Behind our two-wheeled rover trails a weighted shoe that stops the body from turning over when the motors pull. Design the arm that carries it.

Use the top of the body's floor as z 0 and the middle of the body as y 0, rearward positive. The floor is 1.5 mm sheet, ends at y 33, and has 3.4 mm holes on the centre line at y −6 and 26. The shoe's top lies at z 0 too, with M3 threads at y 188 and 200, and rises behind y 204.5. Where the arm leaves the body, the rear wall leaves 8 mm of height, and 8 mm from the centre line to the right. The ground pushes up on the shoe with 12 N at most, 173 mm behind the rear floor hole. Stones and sand pass beneath, and nothing there should catch them. Keep it light. Five a year.

The moment at the rear floor hole is 12 N x 173 mm = 2.1 N m. A flat strip of 0.91 mm sheet, 14 mm wide, has a section modulus of 1.9 mm3 and would see over 1,000 MPa. Folded to a channel 7 mm high, the same sheet has about 20 mm3 there, hole included, and sees about 100 MPa. In 5052-H32 that leaves a factor of nearly two.

The flanges point up, so the channel's underside stays smooth over stones, and the floor screws' nuts and the shoe screws' heads lie sheltered between them. The channel lies on top of the floor, so its front end makes no step under the belly. Two things still stand down there: the floor screws' heads, by 2.4 mm, and the floor's rear edge, 1.5 mm below the channel, which meets stones in reverse. A stone can catch on either, so two things must change on the floor. Its two holes are to be countersunk from below, 6 mm wide and thus 1.3 mm deep, for M3 countersunk screws with 5.5 mm heads in place of the pan heads, and its rear edge is to be filed round. At 14 x 7 mm it passes the rear wall with 1 mm to spare above and to the right.

It runs from y −11 to 204 and has four 3.4 mm holes. Laser and two bends make it without tooling, and buffing takes off the burrs.

The part in build123d (millimetres):

```python
"""Tail strip. Lies on the floor inside the box, flanges up, so that its own underside is smooth."""

from build123d import *

SHEET = BEND_R = 1.52
M3_CLEAR = 3.4
TAIL_W, TAIL_H, TAIL_T, TAIL_Y0, TAIL_Y1, TAIL_SCREW_Y = 14, 7, 0.91, -11, 204, (-6, 26)
SHOE_SCREW_Y = (188, 200)
TAIL_SCREWS, SHOE_SCREWS = [(0, y) for y in TAIL_SCREW_Y], [(0, y) for y in SHOE_SCREW_Y]


def u_section(width, height, thickness=SHEET, radius=BEND_R):
    """A U of sheet standing on y = 0, open at the top."""
    with BuildSketch() as section:
        Rectangle(width, height, align=(Align.CENTER, Align.MIN))
        with Locations((0, thickness)):
            Rectangle(width - 2 * thickness, height, align=(Align.CENTER, Align.MIN), mode=Mode.SUBTRACT)
        fillet(section.vertices().group_by(Axis.Y)[1], radius)
        fillet(section.vertices().group_by(Axis.Y)[0], radius + thickness)
    return section.sketch


with BuildPart() as strip:
    with BuildSketch(Plane.XZ.offset(-TAIL_Y1)):
        add(u_section(TAIL_W, TAIL_H, TAIL_T, TAIL_T))
    extrude(amount=TAIL_Y1 - TAIL_Y0)
    with Locations(*TAIL_SCREWS, *SHOE_SCREWS):
        Hole(M3_CLEAR / 2)

result = strip.part
```
